In a knee exoskeleton a 3 mm steel rope runs straight from an air muscle to a pulley. When the muscle is vented the rope hangs slack, pulled only by a spring of 1 to 5 N. A small part on a fixed 4 mm steel pin must then carry it. Measured from the pin:

- the taut rope's centre line passes 5.2 mm away and must not touch the roller;
- the slack rope must stay on the part and not scrape the housing;
- the bosses at the pin's two ends stand 6.8 mm apart, with the rope midway;
- the pulley's axis is 44.7 mm away, and its rim has a radius of 38 mm.

It runs dry, without service. Ten a year.

Since only a few newtons ever rest on it, this roller needs no bearing. Acetal slides on the steel pin without grease, with a 4.1 mm bore on 4 mm.

The taut rope's near side is 5.2 − 1.5 = 3.7 mm from the pin's axis. I put the groove's floor at 3.5 mm, so the loaded rope clears it by 0.2 mm and the slack rope drops only that far. The floor leaves 1.45 mm of wall round the bore.

The groove is 4.4 mm wide with a flat floor. Flanges rise 2 mm above its floor to 11 mm diameter, which holds the slack rope and stays 1.2 mm off the pulley's rim. A width of 6 mm leaves 0.4 mm at each boss.

The roller can slide that 0.4 mm either way along its pin. A round-bottomed groove of 3.2 mm, to suit the rope, would leave only 0.1 mm at each side, and a flange could rub on the taut rope. The wider groove keeps at least 0.3 mm beside the taut rope and leaves flanges 0.8 mm thick, enough for a few newtons.

It is turned from bar, with groove and bore in one chucking so that they run true.

The part in CadQuery (millimetres):

```python
"""Guide roller."""

import cadquery as cq

ROPE_D = 3  # 7 x 19 steel rope
GROOVE_W = 4.4  # the flanges clear the taut rope wherever the roller slides on its pin
ROLLER_PITCH_R = 5
ROLLER_D = 11
ROLLER_W = 6
ROLLER_BORE = 4.1


def half_section(points, plane="XZ"):
    """A closed (radius, height) profile to revolve."""
    return cq.Workplane(plane).polyline(points).close()


def ring_profile(bore, outside, low, high, edge):
    r, big = bore / 2, outside / 2
    return [(r, low), (big - edge, low), (big, low + edge), (big, high - edge), (big - edge, high), (r, high)]


def rope_groove(pitch_r, rim_r):
    """Section of a flat-bottomed groove that holds the slack rope's centre on pitch_r."""
    depth = rim_r - pitch_r + 2 * GROOVE_W
    return cq.Workplane("XZ").moveTo(pitch_r - ROPE_D / 2 + depth / 2, 0).rect(depth, GROOVE_W)


roller = half_section(
    ring_profile(ROLLER_BORE, ROLLER_D, -ROLLER_W / 2, ROLLER_W / 2, 0.2)
).revolve(360, (0, 0, 0), (0, 1, 0))
roller = roller.cut(rope_groove(ROLLER_PITCH_R, ROLLER_D / 2).revolve(360, (0, 0, 0), (0, 1, 0)))

result = roller
```
